Design one side wall of a welded box column for a palletizing robot. The column is 350 mm deep, and the wall runs 3,155 mm from the foot disc to the head. With a wall opposite, equal but for a hand hole 148 mm wide near its foot and the lack of a cable hole, it takes up to 6.2 kN m of bending from front to rear.

Sizes are from the lower front corner. Two guide pads are screwed on from outside, each with four M8 screws in an 84 × 42 pattern, centred 167 back and 460 and 855 up. A lifting eye with an M24 shank passes through at 57 back and 2,510 up, into a threaded boss welded inside. Five cables and a hose leave through a grommet for a 50 mm hole at 309 back and 1,515 up. The shop's laser table ends at 3 m. Sixty a year.

At 3,155 mm this wall is too long for the laser, and all it needs besides its outline is ten round holes. So I take S235 wide flat bar of 350 × 8, saw it to length and drill it in a jig. No long edge has to be cut, and there is no joint halfway up.

The thickness follows from bending. Two walls have 2 × 8 × 350² / 6 = 327,000 mm³, or 314,000 at the hand hole, where 6.2 kN m gives 20 MPa, without counting the rest of the box.

The pads' eight holes are 9 mm, clear for M8. The eye's hole is 25 mm, so that the M24 thread lies in the boss and not in 8 mm of plate. The cable hole is the grommet's 50 mm and keeps 16 mm of steel to the rear edge.

The model, in CadQuery:

```python
"""Far wall. The origin is on its lower edge, 162 behind the front corner; x runs to the rear and y up."""

import cadquery as cq

CLEAR = {3: 3.4, 4: 4.5, 5: 5.5, 6: 6.6, 8: 9, 10: 11, 12: 13.5, 16: 17.5}


def grid(xs, ys):
    return [(x, y) for x in xs for y in ys]


SKIM = 0.5  # what comes off a seat after welding
FLOOR_T = 30
RING_H = 155
PEDESTAL_T = 36
PEDESTAL_Z = FLOOR_T + RING_H
TURN_Z = PEDESTAL_Z + PEDESTAL_T
TRUNK_RISER = (147, 140)
TURN_CASE_H = 115
TABLE_T = 30 - SKIM
TABLE_SPOT = 1
TABLE_Z = TURN_Z + TURN_CASE_H - TABLE_SPOT
DISC_T = 25
DISC_SEAT = 4.5
DISC_Z = TABLE_Z + TABLE_T
DECK = DISC_Z - DISC_SEAT + DISC_T
COL_FRONT = -162
COL_REAR = 188
WALL_T = 8
HEAD_Z = 3540
COL_L = HEAD_Z - DECK
EYE_X = -105
EYE_Z = 2895
CABLE_EXIT_Z, CABLE_EXIT_D = 1900, 50  # in the far wall
WEIGHT_X = 5
PAD_Z = (845, 1240)
PAD_SCREWS = grid((-42, 42), (-21, 21))


wall = (
    cq.Workplane("XY")
    .moveTo((COL_FRONT + COL_REAR) / 2, COL_L / 2)
    .rect(COL_REAR - COL_FRONT, COL_L)
    .pushPoints([(WEIGHT_X + x, z + dz - DECK) for z in PAD_Z for x, dz in PAD_SCREWS])
    .circle(CLEAR[8] / 2)
    .pushPoints([(EYE_X, EYE_Z - DECK)])
    .circle(25 / 2)
    .pushPoints([(TRUNK_RISER[0], CABLE_EXIT_Z - DECK)])
    .circle(CABLE_EXIT_D / 2)
    .extrude(WALL_T)
)

result = wall
```
